A flat brake of Ø48 h7, 0.14 kg and 0.6 N m has to hang under a robot's lift motor, centred on its axis well within 0.5 mm, while the drive belt still slips on from below. Take the brake's upper face on that axis as datum. The motor's plate is 22 mm above, with two M3 screws at x = -30, y = ±4.5 and two 3 mm dowels at x = -30, y = ±11. A pulley of Ø51 turns from 5 mm upward, and a driver of Ø29 comes down from it through the middle. The belt's runs pass at y = ±23 between 7 and 19 mm, and the next drive begins at x = -36.9. The brake has three M3 screws on Ø42. Quantity: 1,000 a year.

The belt must pass over the brake and its support, so everything hangs from one post inside the belt's loop. Between the pulley at 25.5 and the next drive at 36.9 there is room for a post 7 thick, from x = -33.5 to -26.5. At most 37 wide, it stays inside the belt's runs.

I mill post and shelf in one piece from 6061 bar, since a joint between them would cost accuracy. The shelf is 4 thick and ends 1 below the pulley. A 31 mm hole in it clears the driver by 1.

Centring relies on fits, not screws: two dowels sit in reamed holes in the post's top, and a recess of Ø48, 2.5 deep, takes the brake's rim. The recess is bored in the second set-up, so its place relative to the dowels needs checking on first parts. A rim of 2 remains round the brake.

The model, in FreeCAD:

```python
"""Brake hanger."""

import math
import FreeCAD as App
import Part
from FreeCAD import Vector


def sin(angle):
    return math.sin(math.radians(angle))


def cos(angle):
    return math.cos(math.radians(angle))


def tan(angle):
    return math.tan(math.radians(angle))


def bolt_circle(count, diameter, start=0):
    return [(diameter / 2 * cos(start + k * 360 / count), diameter / 2 * sin(start + k * 360 / count)) for k in range(count)]


def both_sides(*spots):
    return [(x, side * y) for x, y in spots for side in (1, -1)]


LEAD_IN = 0.5
PITCH = {3: 0.5, 4: 0.7, 5: 0.8, 10: 1.5, 12: 1.75, 32: 1.5}
THREAD_DEPTH = {3: 7, 4: 9.5, 5: 9.5, 12: 23}
DOWEL_DEEP = 6
DRILL_POINT = 140
BRAKE_D = 48
BRAKE_CIRCLE = 42
BRAKE_SCREWS = bolt_circle(3, BRAKE_CIRCLE, 60)
HANGER_POST, HANGER_HIGH, HANGER_SHELF, HANGER_HOLE = (-33.5, -26.5, 15), 22, 4, 31  # front, rear, half width
HANGER_R, HANGER_RECESS, HANGER_SCREW, HANGER_DOWEL = 26, 2.5, 3, 3
HANGER_SCREWS, HANGER_DOWELS = (both_sides(((HANGER_POST[0] + HANGER_POST[1]) / 2, y)) for y in (4.5, 11))


def core_size(d):
    return round(d - PITCH[d], 1)


def drill_depth(d, depth):
    """How deep the full diameter of the tap drill goes under a thread of that depth."""
    return depth + 2 * PITCH[d]


def stepped(d, depth, core, full):
    point = core / 2 / tan(DRILL_POINT / 2)
    bore = Part.makeCylinder(d / 2, depth, Vector(0, 0, -depth))
    drill = Part.makeCylinder(core / 2, full - depth, Vector(0, 0, -full))
    tip = Part.makeCone(0, core / 2, point, Vector(0, 0, -full - point))
    return bore.multiFuse([drill, tip]).removeSplitter()


def tapped(d, depth=None):
    """A blind tapped hole from z = 0 downward."""
    depth = depth or THREAD_DEPTH[d]
    return stepped(d, depth, core_size(d), drill_depth(d, depth))


def reamed(d):
    """A blind hole for a dowel from z = 0 downward, with the end of its drill beyond."""
    return stepped(d, DOWEL_DEEP, d - 0.2, DOWEL_DEEP + 1)


def seat(d, depth):
    """A bored seat from z = 0 downward, with its lead-in."""
    bore = Part.makeCylinder(d / 2, depth - LEAD_IN, Vector(0, 0, -depth))
    lead_in = Part.makeCone(d / 2, d / 2 + LEAD_IN, LEAD_IN, Vector(0, 0, -LEAD_IN))
    return bore.fuse(lead_in).removeSplitter()


def hanger_outline():
    front, _, half = HANGER_POST
    arc = Part.Arc(Vector(0, -HANGER_R, 0), Vector(HANGER_R, 0, 0), Vector(0, HANGER_R, 0)).toShape()
    sides = Part.makePolygon([
        Vector(0, HANGER_R, 0),
        Vector(front / 3, HANGER_R, 0),
        Vector(front, half, 0),
        Vector(front, -half, 0),
        Vector(front / 3, -HANGER_R, 0),
        Vector(0, -HANGER_R, 0),
    ])
    return Part.Face(Part.Wire([arc] + sides.Edges))


hanger = hanger_outline().extrude(Vector(0, 0, HANGER_RECESS + HANGER_HIGH))
hanger.translate(Vector(0, 0, -HANGER_RECESS))
corners = [e for e in hanger.Edges if e.BoundBox.ZLength > 1 and e.CenterOfMass.x < -1]
hanger = hanger.makeFillet(4, corners)

brake_seat = seat(BRAKE_D, HANGER_RECESS)
brake_seat.rotate(Vector(0, 0, 0), Vector(1, 0, 0), 180)
brake_seat.translate(Vector(0, 0, -HANGER_RECESS))
hanger = hanger.cut(brake_seat)

hanger = hanger.cut(Part.makeBox(2 * BRAKE_D, 2 * BRAKE_D, HANGER_HIGH, Vector(HANGER_POST[1], -BRAKE_D, HANGER_SHELF)))
hanger = hanger.cut(Part.makeCylinder(HANGER_HOLE / 2, HANGER_SHELF))
for x, y in BRAKE_SCREWS:
    hanger = hanger.cut(Part.makeCylinder(3 / 2, HANGER_SHELF, Vector(x, y, 0)))
for x, y in HANGER_SCREWS:
    hanger = hanger.cut(tapped(HANGER_SCREW).translated(Vector(x, y, HANGER_HIGH)))
for x, y in HANGER_DOWELS:
    hanger = hanger.cut(reamed(HANGER_DOWEL).translated(Vector(x, y, HANGER_HIGH)))

result = hanger.removeSplitter()
Part.show(result)
```
